Cover for a cast electronics box that rides on a robot; 400 a year. The box's rim is 470 × 140 mm with 14 mm corners. Only its corners have threads: four M5, on a rectangle 446 × 116 mm about the centre.

A soft foam gasket lies on the rim, 6 mm thick and 7 mm wide along the sides. Steel spacers at the screws hold it at 4 mm. Squeezed like that, it pushes back with about 0.05 MPa. The gasket needs most of this squeeze everywhere, also midway between the screws, to keep out hose water. Nothing limits the height above. Technicians open the box now and then.

With screws only at the corners, the lid must be stiff enough to press the gasket over a span of 446 mm. The foam pushes with 0.05 × 7 = 0.35 N per mm of each long side, and half the lid's width resists it.

Under that full push a 6 mm aluminium plate would bow by about 2 mm. The foam pushes less as the lid lifts, so the plate would settle at about 1 mm, where half the squeeze gives half the push. That still loses about half the squeeze in the middle, and the gasket needs most of it. At 9.53 mm the lid bows by 0.5 mm even under the full push, which leaves at least 1.5 of the 2 mm.

So the lid is a plain flat plate with the rim's outline and four 5.5 mm holes. It needs no ribs or folded edges, and a laser cuts it without tooling. I take 5052-H32, which resists wash water well; stiffness is the same in any aluminium grade, so a stronger one would gain nothing. It is painted like the box.

The model, in FreeCAD:

```python
"""Box lid."""

import FreeCAD as App
import Part
from FreeCAD import Vector


def grid(xs, ys):
    return [(x, y) for x in xs for y in ys]


def corners(width, height):
    return grid((-width / 2, width / 2), (-height / 2, height / 2))


CLEAR = {3: 3.4, 4: 4.5, 5: 5.5, 6: 6.6, 8: 9, 10: 11, 12: 13.5, 16: 17.5, 20: 22, 24: 25}

BOARD_BOX = (470, 140, 84)
LID_THICK = 9.53
LID_SCREWS = corners(446, 116)

width, height = BOARD_BOX[:2]
piece = Part.makeBox(width, height, LID_THICK, Vector(-width / 2, -height / 2, 0))
piece = piece.makeFillet(14, [e for e in piece.Edges if e.BoundBox.ZLength > LID_THICK / 2])

holes = [Part.makeCylinder(CLEAR[5] / 2, LID_THICK + 2, Vector(x, y, -1)) for x, y in LID_SCREWS]

result = piece.cut(holes)
Part.show(result)
```
